Background: a drone's arm folds sideways by 60° on an upright pin, and a screw locks it open. A second lock is needed under the hinge. It must engage by itself with the arm open, and again with it folded, and let go to a thumb.

Seen in plan, s runs outward along the arm from the joint, and t toward the hinge pin, in mm:
- Hinge pin at (0, 25), with a clip 11 across on its end.
- On the fixed half: an M3 bolt at (−32, 0) with a 9 mm washer under the part, and a 3 mm guide pin at (−5, 11) that stands out 3.
- On the moving half: a 3 mm stud at (5, 12) with the arm open, standing out 1.6.
- The washer's face lies 0.3 deeper than the hinge faces.
- Thumb force 10 to 20 N.
- Outdoors, wet. 480 a year.

A single flat leaf can be spring, latch and thumb tab at once. I laser-cut it from 1.0 mm hard 301 strip, which needs no bending or heat treatment and resists rain.

The bolt clamps one end. The 0.3 mm step in height preloads the leaf against the hinge. To pass the stud it must lift 1.9 mm at 34 mm from the washer. With a root about 14 mm wide, and more beyond it, that takes some 34 N and bends it to about 510 MPa, well inside hard strip's range.

Two 3.2 mm holes take the stud. One is at (5, 12). The other is where a 60° turn about the pin carries it, at (13.8, 22.8). The guide pin runs in a 3.4 mm hole and keeps the leaf from swinging about the bolt. An open arm that tries to fold pulls the leaf almost in line with the bolt, whose 3.2 mm hole has less play, so the bolt takes that pull.

The outline passes the pin's clip by 2 mm, then runs out to t = 44 as the thumb tab, where the longer lever lowers the force to about 18 N with the arm open. With it folded, the stud sits 47 mm from the washer, and about 10.8 N frees it. Both are within the 10 to 20 N asked. A leaf with a 12 mm root would let go too easily: in 0.8 mm strip at about 8 N open and 4.8 N folded, and in 1.0 mm strip at about 16 N open but only 9.4 N folded. The other 2 mm of width lie along the edge away from the hinge pin, from the bolted end to past the stud, and add some 15%. The folded figure has little to spare, so a first leaf must be tried with a spring balance in both positions.

CAD program (FreeCAD, mm):

```python
"""Catch. Snaps over the moving half's stud with the arm open, and again with it folded; a thumb on its tab frees it. It is drawn flat, as cut; once bolted on, it is bent by the 0.3 step up to the hinge"""

import math
import FreeCAD as App
import Part
from FreeCAD import Vector

CLEAR = {2.2: 2.5, 2.5: 2.9, 2.9: 3.2, 3: 3.4, 4: 4.5}
CROSS_HOLE = 3.2
HINGE_BOLT = {-1: 32, 1: 44}
PIN_T = 25
FOLD = 60
CATCH = [(-37, -8.5), (10, 2), (21, 18), (24, 44), (12, 44), (8, 21), (2, 17), (-10, 15.5), (-39, 3)]
CATCH_T = 1
CATCH_GUIDE, CATCH_STUD = (-5, 11, 3), (5, 12, 1.6)  # s, t, and how far each dowel stands out


def turned(p, angle):
    c, s = math.cos(math.radians(angle)), math.sin(math.radians(angle))
    return p[0] * c - p[1] * s, p[0] * s + p[1] * c


s, t = turned((CATCH_STUD[0], CATCH_STUD[1] - PIN_T), FOLD)
points = [Vector(x, y, 0) for x, y in CATCH]
catch = Part.Face(Part.makePolygon(points + points[:1])).extrude(Vector(0, 0, CATCH_T))
corners = [e for e in catch.Edges if abs(e.CenterOfMass.z - CATCH_T / 2) < 1e-6]
catch = catch.makeFillet(3, corners)
for d, places in ((CLEAR[3], [CATCH_GUIDE[:2]]), (CROSS_HOLE, [(-HINGE_BOLT[-1], 0), CATCH_STUD[:2], (s, PIN_T + t)])):
    for x, y in places:
        catch = catch.cut(Part.makeCylinder(d / 2, CATCH_T + 2, Vector(x, y, -1)))

result = catch
Part.show(result)
```
